When a breaker trips, a latch plate 10 mm thick swings round and must be stopped at the end of its travel. The stop is a rod across the drive, through a curved slot in the latch that will be cut 0.3 mm wider than the rod. It rests in two soft bushes of 10 mm bore, set in side plates whose inner faces are 160 mm apart; each bush reaches 9 mm outward from that face. The latch strikes midway between the plates, with about 2 kN, for 10,000 operations. The rod must not creep out endways. 400 a year are needed.

Between bush centres the span is 169 mm, so 2 kN in the middle bends the rod with 85 N m. A plain 10 mm rod to suit the bushes would see about 860 MPa. I thicken it to 14 mm between the plates, which brings that down to 314 MPa, and take heat-treated 42CrMo4 for the repeated blows. The peak of a real blow is still to be tested.

Only the ends are turned down, to 9.95 mm. The shoulders stand at the plates' inner faces and keep the rod central. Outside each bush a groove 8 mm across takes a retaining clip, and the rod runs on a little beyond it, to 186 mm overall. The grooves lie outside the bushes, where no bending reaches them.

The model, in OpenSCAD:

```openscad
// Latch stop rod. Lies in two soft bushes, which take the blow of the tripped latch.

$fn = 96;

RUN = 0.05;
NEAR_Y = -130;
FAR_Y = 30;
SIDE_T = 6;
LATCH_STOP_D = 14;
STOP_BUSH_LIP = 3;

PIN_D = 10;
groove = 8;  // diameter of the clip's groove
clip = 1;    // thickness of the clip

half = (FAR_Y - NEAR_Y) / 2;
out = half + SIDE_T + STOP_BUSH_LIP;

// A stepped shaft along z; a step is [diameter, where it ends]. lead is the chamfer of both ends.
module shaft(start, steps, lead = 0.5) {
    last = len(steps) - 1;
    r0 = steps[0][0] / 2;
    r1 = steps[last][0] / 2;
    end = steps[last][1];
    rotate_extrude()
        polygon([
            [0, start],
            [r0 - lead, start],
            [r0, start + lead],
            // both corners of each shoulder
            for (i = [0 : last - 1], k = [i, i + 1]) [steps[k][0] / 2, steps[i][1]],
            [r1, end - lead],
            [r1 - lead, end],
            [0, end]
        ]);
}

shaft(-out - 4, [
    [PIN_D - RUN, -out - 0.25 - clip],
    [groove, -out - 0.2],
    [PIN_D - RUN, -half],
    [LATCH_STOP_D, half],
    [PIN_D - RUN, out + 0.2],
    [groove, out + 0.25 + clip],
    [PIN_D - RUN, out + 4]
]);
```
